At the tractor's nose a thin sensor cable comes out of the bumper and turns down, where feet and trolleys can catch it. Cover that bend. The bumper is 12.7 mm steel and may be tapped; its face bows with a radius of 1,330 mm. Take the cable hole's centre as datum: the hole is 20 mm wide, with a rubber grommet whose flange is 24. The 4 mm cable drops into a bracket that lies 80 mm lower, through a hole 28 mm in front of the bumper, with the same grommet, whose flange stands 1.5 mm high. The bumper's top edge is 19 mm above the datum; a 6 mm ledge welded on it, flush in front, brings the steel to 25 mm. Above that the tractor's front stands 27 mm further back. The cable is laid before the cover goes on, and stays plugged in when it comes off. Expect kicks, and brushing with water. Small tooling is acceptable for 200 a year.

All its shape can draw in one direction, away from the bumper, so a simple two-plate mould makes it in ABS without slides. A folded steel box would need welded corners and sharper edges.

The hood is 70 mm wide, 101 high and 42 deep, with 3 mm walls drafted by 1°. The cable, 28 mm out, has room inside. A notch in the floor, 24 mm wide at the bumper and 36 deep, is open to the rear, so the hood slips over a cable that is already laid.

Two M5 screws stand 21 mm each side of the centre and 10 mm below the cable hole. Their bosses clear the grommet's flange by 4.5 mm. The heads sink into deep wells and clamp on 3 mm of plastic against the bumper, so no kick reaches them. The upper front edge has a 28 mm radius to deflect shoes. The back is flat; the bow leaves at most 0.5 mm at its sides.

The hood reaches from 24 mm above the datum to 77 mm below it. If it ended 29 mm below the datum, 51 mm of cable would hang bare above the bracket, where a shoe or trolley can still catch it; and a top 56 mm above the datum would stand 31 mm above the steel, with its back open to water. At 24 mm the top closes against the steel, 1 mm under its edge. The floor ends 3 mm above the bracket, and 1.5 mm above the flange of the grommet there, which goes in before the hood, like the cable.

CAD program (build123d, mm):

```python
"""Cable hood. y runs forward from the bumper's face, and z up from the floor; the cable hole's centre is at x = 0, z = 225."""

import math
from build123d import *

SHELL, DRAFT = 3, math.tan(math.radians(1))  # mouldings
HOOD, HOOD_Z, HOOD_SCREWS = (35, 42), (148, 249), [(-21, 215), (21, 215)]  # from 3 above the bracket to 1 below the steel's top edge
FRONT = (0, 1, 0)
ON_BASE = (Align.CENTER, Align.CENTER, Align.MIN)


def both(points):
    """The right half of an outline, and back along the left half."""
    return [*points, *[(-p[0], *p[1:]) for p in reversed(points) if p[0]]]


def run_through(*corners, closed=False):
    """The edges through (u, v), in order; a third number rounds that corner, or chamfers it if negative."""
    at, ends, edges = [Vector(c[0], c[1]) for c in corners], [], []
    for k, (corner, p) in enumerate(zip(corners, at)):
        size = corner[2] if len(corner) > 2 else 0
        back, ahead = (at[k - 1] - p).normalized(), (at[(k + 1) % len(at)] - p).normalized()
        half = math.radians(back.get_angle(ahead)) / 2
        leg = size / math.tan(half) if size > 0 else -size
        crest = p + (back + ahead).normalized() * (size / math.sin(half) - size) if size > 0 else None
        ends.append((p + back * leg, crest, p + ahead * leg))
    for k, (start, crest, end) in enumerate(ends):
        if (end - start).length > 1e-6:
            edges.append(Edge.make_line(start, end) if crest is None else Edge.make_three_point_arc(start, crest, end))
        following = ends[(k + 1) % len(ends)][0]
        if (closed or k + 1 < len(ends)) and (following - end).length > 1e-6:
            edges.append(Edge.make_line(end, following))
    return edges


def path(*corners, closed=False):
    return Wire(run_through(*corners, closed=closed))


def outline(*corners):
    """A face inside such corners."""
    area = sum(a[0] * b[1] - a[1] * b[0] for a, b in zip(corners, corners[1:] + corners[:1]))
    return Face(path(*(corners if area > 0 else corners[::-1]), closed=True))


def on(point, way):
    """A place at a point, with its z along a way."""
    return Location(Plane(point, z_dir=way))


def rods(d, points, way, length, mode=Mode.ADD):
    with Locations(*[on(p, way) for p in points]):
        Cylinder(d / 2, length, align=ON_BASE, mode=mode)


def tapers(d, points, way, length, growth, mode=Mode.ADD):
    """Drafted bosses or wells, d across at their points; each side grows by so many degrees."""
    with Locations(*[on(p, way) for p in points]):
        Cone(d / 2, d / 2 + length * growth * DRAFT, length, align=ON_BASE, mode=mode)


def upright(points, y):
    return [(x, y, z) for x, z in points]


def hood_body(inset):
    (half, depth), (low, high) = HOOD, HOOD_Z
    half, depth, low, high = half - inset, depth - inset, low + inset, high - inset
    with BuildPart(mode=Mode.PRIVATE) as body:
        with BuildSketch(Plane.YZ):
            add(outline((0, low), (depth, low + depth * DRAFT, 5 - inset), (depth, high - depth * DRAFT, 28 - inset), (0, high)))
        extrude(amount=half, both=True)
        with BuildSketch():
            add(outline(*both([(half, 0), (half - (depth + 1) * DRAFT, depth + 1)])))
        extrude(amount=high, mode=Mode.INTERSECT)
    return body.part


def hood_wells():
    with BuildPart(mode=Mode.PRIVATE) as pins:
        tapers(9.5, upright(HOOD_SCREWS, SHELL), FRONT, HOOD[1] - SHELL, 0.7)
        rods(5.5, upright(HOOD_SCREWS, 0), FRONT, SHELL)
    return pins.part


with BuildPart() as hood:
    add(hood_body(0))
    add(hood_body(SHELL), mode=Mode.SUBTRACT)
    tapers(13.5, upright(HOOD_SCREWS, 0), FRONT, HOOD[1] - 1, 0.7)
    add(hood_wells(), mode=Mode.SUBTRACT)
    with BuildSketch(Plane.XY.offset(HOOD_Z[0] - 1)):
        add(outline(*both([(12, 0), (11, 36, 5)])))
    extrude(amount=SHELL + 3, mode=Mode.SUBTRACT)

result = hood.part
```
